A thin plastic canopy covers the hub of a spraying drone and comes off for service. Four of these brackets hold it to the hub's top plate.

Datum: the line where the plane of the plate's top meets the canopy's inner face.

- The plate offers two M3 threads, 18.6 mm inboard of the datum and 10 mm apart. Its edge is 7.6 mm inboard.
- The canopy's wall leans 4° from vertical, outward going down. One M3 screw enters square to it from outside, 14.1 mm below the datum.
- The canopy's screw is driven blind, so its thread must stay in place.
- Load: 20 N at the canopy's screw, in any direction, from rotor wash and handling.
- Outdoor damp and vibration.
- 2,400 a year.

The screw at the canopy lies below the plate while the foot sits on top of it, so the part is an angle that reaches over the plate's edge and hangs down. I cut it from 2 mm 5052-H32 and bend it once. This alloy takes the 2 mm inside radius without cracking.

The hanging leg follows the canopy's 4° lean, so the screw pulls the thin wall onto a flat face. It passes the plate's edge with more than 3 mm to spare, even at the bend. A self-clinching M3 nut in the leg gives the blind screw a captive thread, which 2 mm of tapped aluminium would not do for long.

The width is 20 mm. The canopy's screw lies about 19 mm outward of the foot's screws and 15 mm below the middle of the foot's sheet, so 20 N bends the foot most when it pulls up and outward, on a lever of 24 mm. At the foot's screws two 3.4 mm holes leave 13.2 mm of metal. That gives roughly 55 MPa, so the sheet could be thinner for strength, but the clinch nut needs material to grip.

CAD program (FreeCAD, mm):

```python
"""Canopy bracket."""

import math
import FreeCAD as App
import Part
from FreeCAD import Vector

CLEAR = {3: 3.4, 4: 4.5, 5: 5.5, 6: 6.6}
FACET_R = 165
SHELL_DRAFT = 4
CANOPY_WALL = 1.6
CANOPY_SCREW_Z = 12
PLATE_T, PLATE_Z = 2, 24  # PLATE_Z: the plates' inner faces
CLINCH = {3: (4.2, 6.3, 1.5), 4: (5.4, 7.9, 2)}  # self-clinching nuts: hole, body, height
BRACKET_T, BRACKET_W, BRACKET_FOOT, BRACKET_DROP, BRACKET_BEND_R = 2, 20, 26, 22, 2
BRACKET_SCREW_R, BRACKET_SCREW_Y = 143, 5
DOWN = Vector(0, 0, -1)


def tan(degrees):
    return math.tan(math.radians(degrees))


def rod(d, at, along, length):
    return Part.makeCylinder(d / 2, length, at, along)


def fillet_corner(shape, x, z, radius):
    corner = Vector(x, 0, z)
    edges = [e for e in shape.Edges if e.CenterOfMass.distanceToPoint(corner) < 0.01]
    return shape.makeFillet(radius, edges)


BRACKET_Z = PLATE_Z + PLATE_T
BRACKET_R = FACET_R - BRACKET_Z * tan(SHELL_DRAFT) - CANOPY_WALL / math.cos(math.radians(SHELL_DRAFT))
BRACKET_NORMAL = Vector(math.cos(math.radians(SHELL_DRAFT)), 0, math.sin(math.radians(SHELL_DRAFT)))
BRACKET_NUT = rod(CLINCH[3][0],
                  Vector((BRACKET_Z - CANOPY_SCREW_Z + CANOPY_WALL * tan(SHELL_DRAFT)) * tan(SHELL_DRAFT), 0,
                         CANOPY_SCREW_Z - BRACKET_Z - CANOPY_WALL * math.sin(math.radians(SHELL_DRAFT))),
                  BRACKET_NORMAL * -1, BRACKET_T + 3)

lean, t = tan(SHELL_DRAFT), BRACKET_T
toe = Vector(BRACKET_NORMAL.z, 0, -BRACKET_NORMAL.x) * BRACKET_DROP
heel = toe - BRACKET_NORMAL * t
knee_x = -t / math.cos(math.radians(SHELL_DRAFT))

points = [(-BRACKET_FOOT, 0), (knee_x, 0), (heel.x, heel.z), (toe.x, toe.z), (-t * lean, t), (-BRACKET_FOOT, t)]
side = Part.makePolygon([Vector(x, -BRACKET_W / 2, z) for x, z in points + points[:1]])
bracket = Part.Face(side).extrude(Vector(0, BRACKET_W, 0))
bracket = fillet_corner(bracket, knee_x, 0, BRACKET_BEND_R)
bracket = fillet_corner(bracket, -t * lean, t, BRACKET_BEND_R + t)

screws = [rod(CLEAR[3], Vector(BRACKET_SCREW_R - BRACKET_R, y, t), DOWN, t) for y in (-BRACKET_SCREW_Y, BRACKET_SCREW_Y)]
for hole in screws + [BRACKET_NUT]:
    bracket = bracket.cut(hole)

result = bracket.removeSplitter()
Part.show(result)
```
